- Carries the rotor of a small brushless motor and drives a toothed belt.
- Datum: heights from the drive housing's inner face, along the shaft.
- Bearings: 8 × 16 × 5, at 4 to 9 and at 47 to 52.
- Rotor: a ring, 16 bore, 30 outside, 22 long, from height 10; bonded.
- Pulley: 8 bore. Its hub starts at 30.5, inside the rotor; M3 set screw at 33.7, teeth from 35.5 to 46.5.
- Encoder: reads a magnet, 6 across and 2.5 thick, which must sit flush in the shaft's end at 53.
- Torque 0.78 N m, 1.05 at peak; belt pull 102 and 137 N; up to 1,110 rpm.
- Rotor, pulley and upper bearing go on from the upper end.
- 600 a year.

The magnet sits in the shaft's end, and magnetic steel round it would draw its field away from the encoder. I therefore take 303 stainless, which is practically non-magnetic and turns easily.

The rotor seat is 15.96 across, which leaves a thin glue line, and an 18 mm collar at height 10 sets the rotor's place. The seat ends at 30, so the pulley's hub can reach into the rotor and keep the shaft short. A short 10 mm shoulder stops that hub, and above it the shaft is 8 mm up to the end, so pulley and bearing can be pushed on.

At the belt's middle, 137 N bends the shaft with 0.93 N m. On 8 mm that is 19 MPa; even if the belt's pretension doubles it, strength is no worry. A 5 mm bore, 23 deep, runs through the lower journal and lightens the thick part.

A flat, 0.5 deep, takes the set screw, so its burr can't jam the pulley.

The model, in FreeCAD:

```python
"""Motor shaft."""

import math
import FreeCAD as App
import Part
from FreeCAD import Vector

MOTOR_BEARING = (8, 16, 5)
STATOR_Z = 10
ROTOR = (16, 30, 22)
MOTOR_BEARING_Z = (4, 47)
SHAFT_END = 53
LEAD_IN = 0.4
GLUE_PLAY = 0.04
JOURNAL_GRIP = 0.006


def turned(profile):
    """The solid of revolution of (radius, z) corners."""
    points = [Vector(r, 0, z) for r, z in profile]
    face = Part.Face(Part.makePolygon(points + points[:1]))
    return face.revolve(Vector(0, 0, 0), Vector(0, 0, 1), 360)


def point(d):
    """Height of a 140 degree drill point."""
    return d / 2 / math.tan(math.radians(70))


SHAFT_FLAT = 0.5
SMALL_HUB_Z, SMALL_SCREW_Z, MAGNET, SHAFT_BORE = 30.5, 33.7, (6, 2.5), (5, 23)  # the small pulley's hub reaches into the rotor


def motor_shaft_profile():
    r, core, low = (MOTOR_BEARING[0] + JOURNAL_GRIP) / 2, (ROTOR[0] - GLUE_PLAY) / 2, MOTOR_BEARING_Z[0]
    shoulder, end = low + MOTOR_BEARING[2], SMALL_HUB_Z - 0.5
    return [(0, low), (r - 0.3, low), (r, low + 0.3), (r, shoulder), (5, shoulder), (5, STATOR_Z - 0.6), (9, STATOR_Z - 0.6), (9, STATOR_Z), (core, STATOR_Z),
            (core, end - LEAD_IN), (core - LEAD_IN, end), (5, end), (5, SMALL_HUB_Z), (r, SMALL_HUB_Z), (r, SHAFT_END - 0.3), (r - 0.3, SHAFT_END), (0, SHAFT_END)]


def make_motor_shaft():
    shaft = turned(motor_shaft_profile())

    magnet_d, magnet_depth = MAGNET
    shaft = shaft.cut(Part.makeCylinder((magnet_d + 0.1) / 2, magnet_depth, Vector(0, 0, SHAFT_END - magnet_depth)))

    d, depth = SHAFT_BORE
    low = MOTOR_BEARING_Z[0]
    shaft = shaft.cut(turned([(0, low), (d / 2, low), (d / 2, low + depth), (0, low + depth + point(d))]))

    # flat for the pulley's set screw
    flat = Part.makeBox(10, 10, 5, Vector(MOTOR_BEARING[0] / 2 - SHAFT_FLAT, -5, SMALL_SCREW_Z - 2.5))
    return shaft.cut(flat)


result = make_motor_shaft()
Part.show(result)
```
